Wanted: the top closure of a stepper's oil damper, through which the rod slides. Heights are from the upper end of the damper's body tube.

- Body tube: steel, 36 mm outside, 1.5 mm wall. The joint must be oil-tight for good.
- Rod: 12 mm, chromed; it must not touch the closure.
- Rod seal: 12 × 22 × 5 mm, a press fit on its outside, lying from 11 to 16 mm. A spring below pushes it upward through a 21 mm washer.
- Rod guide: 32.7 mm across. Its top land, between 28 and 29.7 mm diameter, must bear on the closure at 6.5 mm. The damper's inner parts are clamped against it with 2 kN.
- A rubber buffer on the rod, 15 mm across, may land on top at the end of travel. Stay below 21 mm.
- Joining heat must stay away from the rubber seal.
- 100,000 a year.

The closure is a stepped cup of even thickness, so I draw it from 1.5 mm DC01 sheet, a soft drawing steel, in three stages, and pierce the hole. It has the body tube's diameter and wall, and is butt welded to it by laser.

The skirt is 8 mm high to the outside of the shoulder. This puts the guide's seat at 6.5 mm inside. The seal is pressed in only after this weld, and the damper's last weld is at its far end. The guide's land bears on the flat ring between the corner radii. That is about 77 mm², so 2 kN gives 26 MPa.

The neck is 25 mm outside and 22 mm inside, a press fit for the seal. Its inner top face lies at 16 mm and stops the seal; the outside ends at 17.5 mm, within the room given. The 12.5 mm hole clears the rod by 0.25 mm all round and leaves a rim for the buffer to land on. Outer corners have 3 mm radii, and the inner bend at the neck's foot 1.5 mm, so that the sheet draws without tearing.

CAD program (FreeCAD, mm):

```python
"""Cover. z runs upward, and the upper end of the damper's body tube lies at z = 146 (SEAM_TOP), not at 0."""

import math

import FreeCAD as App
import Part
from FreeCAD import Vector

TUBE_WALL = 1.5
DAMPER_D = 36
SEAM_TOP = 146
SHOULDER = 154
COVER_TOP = 163.5
NECK_D = 25
COVER_HOLE = 12.5


def turned(*points):
    """A body of revolution about z from square (r, z) corners; a third number rounds the corner, the last stays sharp."""
    corners = [Vector(p[0], 0, p[1]) for p in points]
    edges = []
    end = corners[-1]
    for i, p in enumerate(points):
        corner = corners[i]
        if len(p) == 3:
            radius = p[2]
            back = (corners[i - 1] - corner).normalize()
            ahead = (corners[(i + 1) % len(corners)] - corner).normalize()
            start = corner + back * radius
            middle = corner + (back + ahead) * (radius * (1 - math.sqrt(0.5)))
            stop = corner + ahead * radius
            edges.append(Part.LineSegment(end, start).toShape())
            edges.append(Part.Arc(start, middle, stop).toShape())
            end = stop
        else:
            edges.append(Part.LineSegment(end, corner).toShape())
            end = corner
    section = Part.Face(Part.Wire(edges))
    return section.revolve(Vector(0, 0, 0), Vector(0, 0, 1), 360)


def cover_face(t):
    """The cover's outside (t = 0) or inside (t = its thickness), from the seam to the top."""
    r, neck = DAMPER_D / 2 - t, NECK_D / 2 - t
    return [(r, SEAM_TOP), (r, SHOULDER - t, 3 - t), (neck, SHOULDER - t, 1.5 + t), (neck, COVER_TOP - t, 3 - t)]


hole = COVER_HOLE / 2

result = turned(*cover_face(0), (hole, COVER_TOP), (hole, COVER_TOP - TUBE_WALL), *reversed(cover_face(TUBE_WALL)))
Part.show(result)
```
